This plate is the base of a 2.2 kg tabletop robot that must not tip when a hand presses 50 N on its head, 82 mm out from the turning axis; 50 are needed a year, for dry rooms. From that axis (x across, y back, mm), M3 screws enter from below into the housing at (±56.5, ±56.5), (±12, -71.5) and (±12, 83.5), the bearing arch at (±44, -2) and (±44, 60), with 4 mm pegs at (±44, 52), a cable stand at (-17, 7) and (11.5, 7), with a 10 x 8 tenon between them, and speaker grilles at (±64.4, ±44), whose 2 mm sheets stand at x = ±69.4 to ±71.4 over y = ±40.5. Boards sit on clinched 4.2 mm standoffs at (45 and -13, -62.5 and -13.5) and (±33.5, 25.5 and 74.5), a fan-cooled computer over the first four and a 74 x 56 main board over the others; servo screws at x = -14, 0 and 34 near y = 54 need a driver from below, the housing's recess is 142.6 x 168.6 about y = 6 with corners cut 26 x 19.5, and the top lies 7 above the table on 3 mm feet.

Weight low down is what resists the hand, so the plate is steel, S235. At 4 mm it fills the height between feet and top face and weighs about 0.66 kg.

The outline is 142 x 168 mm, 0.3 clear of the recess along the sides and 0.4 at the cut corners, and is laser-cut together with every opening that is not a round hole. Shallow notches in the long edges locate the grilles, and a 10.6 x 8.6 window takes the stand's tenon. Six 30 x 4 slots let air in under the computer, and three more pass the driver to the servo's screws once the main board, which covers them, is out. The servo's pinion hides the screws at x = -14, so it is unscrewed first, through the middle slot.

The 18 screw holes are drilled 3.4 and countersunk from below to 6.8, so no head stands proud; the countersink is 1.7 deep and leaves 2.3 mm of straight hole. The arch's pegs get 4.3 mm holes. Tumbling takes off the burrs, and 8 µm of zinc keeps rust away.

The part in FreeCAD (millimetres):

```python
"""Floor plate."""

import FreeCAD as App
import Part
from FreeCAD import Vector

PLAY = 0.3
M3_CLEAR = 3.4
M3_SINK = 6.8
PILOT_D = 4
BASE_Y = 6  # its middle lies behind the pan axis
BASE_HALF = 74
INSET_HALF = 38
FLOOR_Z, FLOOR_T = 3, 4
FLOOR_HALF, FLOOR_CORNER = (71, 84), (26, 19.5)
FLOOR_VENTS, FLOOR_VENT, FLOOR_VENT_PITCH, FLOOR_VENT_X = 6, (30, 4), 8, 16  # under the computer
SERVICE_SLOTS = (-14, 0, 34)
SHELL_SCREWS = [(56.5, -56.5), (56.5, 56.5), (12, BASE_Y - 77.5), (12, BASE_Y + 77.5)]
SPEAKER_EARS = 88
GRILLE_T, GRILLE_LAP, GRILLE_FOOT = 2, 2.5, (10, 10, 9)
SIDE_WALL = 2.6  # of the printed housing, thirteen layers of 0.2
GRILLE_X = BASE_HALF - SIDE_WALL
GRILLE_HALF = INSET_HALF + GRILLE_LAP
STANDOFF_D = 4.2
COMPUTER_AT = (6, -38)
COMPUTER_HOLES = [(x, y) for x in (-39, 19) for y in (-24.5, 24.5)]  # Raspberry Pi pattern, 58 x 49
MAIN_BOARD_Y = 50
MAIN_BOARD_HOLES = (67, 49)
MODULE = 1.5
TEETH = 36
GEAR_CENTRES = MODULE * TEETH
LEG_X = 44
LEG_Y = (-2, 60)
LEG_PILOT_Y = 52
LEAD_Y = 3
STAND_X, STAND_T, STAND_TENON = (-17, 11.5), 8, 10  # the right leg leaves the video plug its way to the computer
Z = Vector(0, 0, 1)


def grid(w, h):
    return [(i * w / 2, j * h / 2) for i in (-1, 1) for j in (-1, 1)]


SHELL_SEATS = [(s * x, y) for s in (1, -1) for x, y in SHELL_SCREWS]
LEG_SEATS = [(s * LEG_X, y) for s in (-1, 1) for y in LEG_Y]
LEG_PILOTS = [(s * LEG_X, LEG_PILOT_Y) for s in (-1, 1)]
STAND_SEATS = [(x, LEAD_Y + STAND_T / 2) for x in STAND_X]
GRILLE_SEATS = grid(2 * (GRILLE_X - GRILLE_T - GRILLE_FOOT[0] / 2), SPEAKER_EARS)
# the computer is turned by half a turn
BOARD_SEATS = [(COMPUTER_AT[0] - x, COMPUTER_AT[1] - y) for x, y in COMPUTER_HOLES] + [(x, MAIN_BOARD_Y + y) for x, y in grid(*MAIN_BOARD_HOLES)]
FLOOR_SCREW_SEATS = SHELL_SEATS + LEG_SEATS + STAND_SEATS + GRILLE_SEATS


def bore(shape, seats, d, lead_in=0):
    """A hole through the floor at each seat, with its lead-in from below."""
    shape = shape.cut([Part.makeCylinder(d / 2, FLOOR_T, Vector(x, y, FLOOR_Z)) for x, y in seats])
    if lead_in:
        shape = shape.cut([Part.makeCone(d / 2 + lead_in, d / 2, lead_in, Vector(x, y, FLOOR_Z)) for x, y in seats])
    return shape


def countersink(shape, seats):
    return bore(shape, seats, M3_CLEAR, (M3_SINK - M3_CLEAR) / 2)


def block(x, y, w, h):
    """A block as thick as the floor, centred on x, y."""
    return Part.makeBox(w, h, FLOOR_T, Vector(x - w / 2, y - h / 2, FLOOR_Z))


def slot(x, y):
    """A vent slot along y, centred on x, y."""
    length, width = FLOOR_VENT
    r = width / 2
    h = length / 2 - r
    a, b = Vector(x + r, y - h, FLOOR_Z), Vector(x + r, y + h, FLOOR_Z)
    c, d = Vector(x - r, y + h, FLOOR_Z), Vector(x - r, y - h, FLOOR_Z)
    wire = Part.Wire([
        Part.LineSegment(a, b).toShape(),
        Part.Arc(b, Vector(x, y + h + r, FLOOR_Z), c).toShape(),
        Part.LineSegment(c, d).toShape(),
        Part.Arc(d, Vector(x, y - h - r, FLOOR_Z), a).toShape(),
    ])
    return Part.Face(wire).extrude(Z * FLOOR_T)


def floor_outline():
    (x, y), (dx, dy) = FLOOR_HALF, FLOOR_CORNER
    side = [(x - dx, -y), (x, dy - y), (x, y - dy), (x - dx, y)]
    points = [Vector(u, BASE_Y + v, FLOOR_Z) for u, v in side] + [Vector(-u, BASE_Y - v, FLOOR_Z) for u, v in side]
    return Part.Face(Part.makePolygon(points + points[:1]))


def floor_blank():
    """The floor plate's outline with its vents, the notches that locate the grilles and the window for the stand's tenon."""
    blank = floor_outline().extrude(Z * FLOOR_T)
    blank = blank.makeFillet(3, [e for e in blank.Edges if e.BoundBox.ZLength > FLOOR_T / 2])
    cuts = [block(s * GRILLE_X, 0, 2 * (GRILLE_T + PLAY), 2 * (GRILLE_HALF + PLAY)) for s in (-1, 1)]
    cuts.append(block(sum(STAND_X) / 2, LEAD_Y + STAND_T / 2, STAND_TENON + 2 * PLAY, STAND_T + 2 * PLAY))
    for i in range(FLOOR_VENTS):
        cuts.append(slot(FLOOR_VENT_X + (i - (FLOOR_VENTS - 1) / 2) * FLOOR_VENT_PITCH, COMPUTER_AT[1]))
    cuts += [slot(x, GEAR_CENTRES) for x in SERVICE_SLOTS]
    return blank.cut(cuts)


plate = floor_blank()
plate = countersink(plate, FLOOR_SCREW_SEATS)
plate = bore(plate, BOARD_SEATS, STANDOFF_D)
plate = bore(plate, LEG_PILOTS, PILOT_D + PLAY)

result = plate.removeSplitter()
Part.show(result)
```
